We need the end wall and rear wall of a medical cart's electrics cabinet, 30 a year. Datum: their outer bottom corner; X along the rear, Y along the end toward the door, Z up. Seen from the door, the end wall is on the left.

- Outside: 400 (X) x 350 (Y) x 707 (Z). Floor and roof are welded in between; another wall closes X 400.
- The door seals on 12 mm foam at Y 350.
- Door hinges, 5 kg: M4 at Y 335, Z 129, 165, 539 and 575.
- Mains inlet: body 28 x 21 at Y 115, Z 87; M3 at 20 either side.
- M16 gland: Y 295, Z 21. M4 earth stud: Y 175, Z 127.
- Rear: 10 kg of electrics on M5 press-in standoffs at X 55 and 345, Z 72 and 642.
- The lid's underside is 22.5 above the roof and leaves this end open; close it.
- Warm air leaves high on the rear, through at least 4,000 mm².

Both walls can be one sheet. A bend then forms the visible corner, with no seam to weld and grind. I take 1.5 mm DC01, laser-cut and folded, and coated after the cabinet is welded.

At the door side the end wall turns in by 30 mm. That carries the 12 mm foam and stiffens the edge beside the hinges. 9 mm of the foam lie flat; the rest wraps the bend, where the door's edge meets it.

A 1.5 mm sheet holds only two turns of an M4 thread. So the hinge holes are Ø5.4 and the inlet's Ø4.2, for clinch nuts. The standoffs press into Ø7.1 holes.

The end wall carries on 21 mm above the roof, which closes the lid's open end and leaves 1.5 mm under the lid. This strip is 2 mm narrower at each side than the flat wall below it.

Six slots of 160 x 5 mm near the top of the rear wall give about 4,780 mm² for the air. They are cut with the outline, so they need no separate grille.

CAD program (CadQuery, mm):

```python
"""Cabinet shell. The brief's datum lies at x = -400, y = 175, z = 133; its X and Z run along x and z, its Y against y."""

import cadquery as cq

CAB_LENGTH, CAB_HALF, CAB_TOP = 400, 175, 840       # the cabinet runs from x = -400 to x = 0
BASE_TOP = 133
SHEET, RETURN = 1.5, 30                             # all bends have one thickness as inside radius
LID_TOP = 864
DOOR_MID = 485
HINGE_PIN, HINGE_Z = (-404, -188), (DOOR_MID - 205, DOOR_MID + 205)
HINGE_WALL_SCREWS = [(28, -18), (28, 18)]
INLET = (60, 220)
PEDAL_GLAND = (-120, 154)
EARTH_STUDS = {"cart": (0, 260), "door": (-183.5, 400)}  # y, z in the end wall and in the door's flange
BACK_SPACERS = [(x, z) for x in (-345, -55) for z in (205, 775)]
CLINCH = {3: (4.2, 6.3, 1.5), 4: (5.4, 7.9, 2)}  # self-clinching nuts: hole, body, height

BEND = 2 * SHEET  # outer radius of the cabinet's bends

# The end wall and the back wall
x, edge = -CAB_LENGTH, CAB_HALF - BEND
part = (
    cq.Workplane("XY", origin=(0, 0, BASE_TOP))
    .moveTo(0, CAB_HALF)
    .lineTo(x + BEND, CAB_HALF)
    .tangentArcPoint((x, edge), relative=False)
    .lineTo(x, -edge)
    .tangentArcPoint((x + BEND, -CAB_HALF), relative=False)
    .lineTo(x + RETURN, -CAB_HALF)
    .lineTo(x + RETURN, SHEET - CAB_HALF)
    .lineTo(x + BEND, SHEET - CAB_HALF)
    .tangentArcPoint((x + SHEET, -edge), relative=False)
    .lineTo(x + SHEET, edge)
    .tangentArcPoint((x + BEND, CAB_HALF - SHEET), relative=False)
    .lineTo(0, CAB_HALF - SHEET)
    .close()
    .extrude(CAB_TOP - BASE_TOP)
)

# closes the lid's open end
part = part.union(
    cq.Workplane("XY", origin=(x, 0, CAB_TOP))
    .box(SHEET, 2 * (edge - 2), LID_TOP - 3 - CAB_TOP, centered=(False, True, False))
)

part = (
    part.copyWorkplane(cq.Workplane("YZ", origin=(x, 0, 0)))
    .pushPoints([(HINGE_PIN[1] + y, z + dz) for z in HINGE_Z for y, dz in HINGE_WALL_SCREWS])
    .circle(CLINCH[4][0] / 2)
    .cutBlind(SHEET)
    .pushPoints([PEDAL_GLAND])
    .circle(16.2 / 2)
    .cutBlind(SHEET)
    .pushPoints([EARTH_STUDS["cart"]])
    .circle(4 / 2)
    .cutBlind(SHEET)
    .pushPoints([INLET])
    .rect(29, 22)  # IEC 60320 C14
    .cutBlind(SHEET)
    .pushPoints([(INLET[0] + dy, INLET[1]) for dy in (-20, 20)])
    .circle(CLINCH[3][0] / 2)
    .cutBlind(SHEET)
)

part = (
    part.copyWorkplane(cq.Workplane("XZ", origin=(0, CAB_HALF, 0)))
    .pushPoints(BACK_SPACERS)
    .circle(7.1 / 2)
    .cutBlind(SHEET)
)

# air outlet
outlet = (
    cq.Workplane("XZ", origin=(-CAB_LENGTH / 2, CAB_HALF, 745 + 12 * 2.5))
    .rarray(1, 12, 1, 6)
    .rect(160, 5)
    .extrude(SHEET)
    .edges("|Y")
    .fillet(2)
)

result = part.cut(outlet)
```
